- Two of these, end to end, close one side of a welded hollow boom 4,550 mm long, 480 wide and 490 high.
- Floor and roof plates, 10 mm thick, run over the full width, and this side stands between them.
- Diaphragms meet it 680, 1,480, 2,080, 2,810, 3,430 and 4,230 mm from the boom's tip.
- Load on the boom: 4.3 kN, hung 0.5 m beside its centreline on the opposite side, up to 3.0 m beyond the support. Its own weight is about 2.5 kN/m.
- Sag matters, since a welding torch hangs from the boom.
- The laser table takes 3 m.
- 120 a year.

A 4,550 mm side does not fit the table, so it is cut as two equal plates of 2,275 by 470 mm, which makes one part number. Their butt weld falls between two diaphragms, 195 mm from the nearer one. Bending there is about 15 kN m, and the box sees under 5 MPa, so a seam in that place does no harm.

Strength asks for almost nothing. The offset load twists the boom with about 2.2 kN m, which puts 0.5 MPa of shear in a 10 mm side. What counts is that the box is closed all round, because an open one would twist far more and swing the torch. S355 at 10 mm matches floor and roof, so the corner welds join equal plates. The wall has no openings and no threads.

The part in build123d (millimetres):

```python
"""Boom wall right."""

from build123d import *

CENTRE = [(0, 0)]


def shifted(points, origins):
    return [(x + u, y + v) for u, v in origins for x, y in points]


def size(span):
    return span[1] - span[0]


BOOM_Z = (3120, 3610)
BOOM_Y = (-3930, 620)
BOOM_T = 10
BOOM_H = size(BOOM_Z)
XY = Plane.XY
CUT = Mode.SUBTRACT


def rod(d, z0, z1, points=CENTRE, plane=XY, mode=Mode.ADD):
    with Locations(*[plane.location * Pos(x, y, (z0 + z1) / 2) for x, y in points]):
        Cylinder(d / 2, abs(z1 - z0), mode=mode)


def bore(d, z0, z1, points=CENTRE, plane=XY):
    rod(d, z0, z1, points, plane, CUT)


def slab(xs, ys, zs, r=0, plane=XY, mode=Mode.ADD, points=CENTRE, taper=0):
    """A block between two values on each axis of the plane, its upright edges rounded by r."""
    with BuildSketch(plane.offset(zs[0])) as outline:
        with Locations(*shifted(points, [(sum(xs) / 2, sum(ys) / 2)])):
            RectangleRounded(size(xs), size(ys), r) if r else Rectangle(size(xs), size(ys))
    extrude(outline.sketch, amount=size(zs), taper=taper, mode=mode)


def prism(corners, zs, r=0, plane=XY, mode=Mode.ADD):
    with BuildSketch(plane.offset(zs[0])) as outline:
        Polygon(*corners, align=None)
        if r:
            fillet(outline.vertices(), r)
    extrude(outline.sketch, amount=size(zs), dir=plane.z_dir, mode=mode)


def plate(outline, t, *holes, r=0):
    """A flat piece on z = 0: a rectangle (xs, ys) or a list of corners, with (diameter, points) holes."""
    with BuildPart() as piece:
        slab(*outline, (0, t), r) if len(outline) == 2 else prism(outline, (0, t), r)
        for d, points in holes:
            bore(d, 0, t, points)
    return piece.part


WALL_Z = (BOOM_T, BOOM_H - BOOM_T)

result = plate(((0, size(BOOM_Y) / 2), WALL_Z), BOOM_T)
```
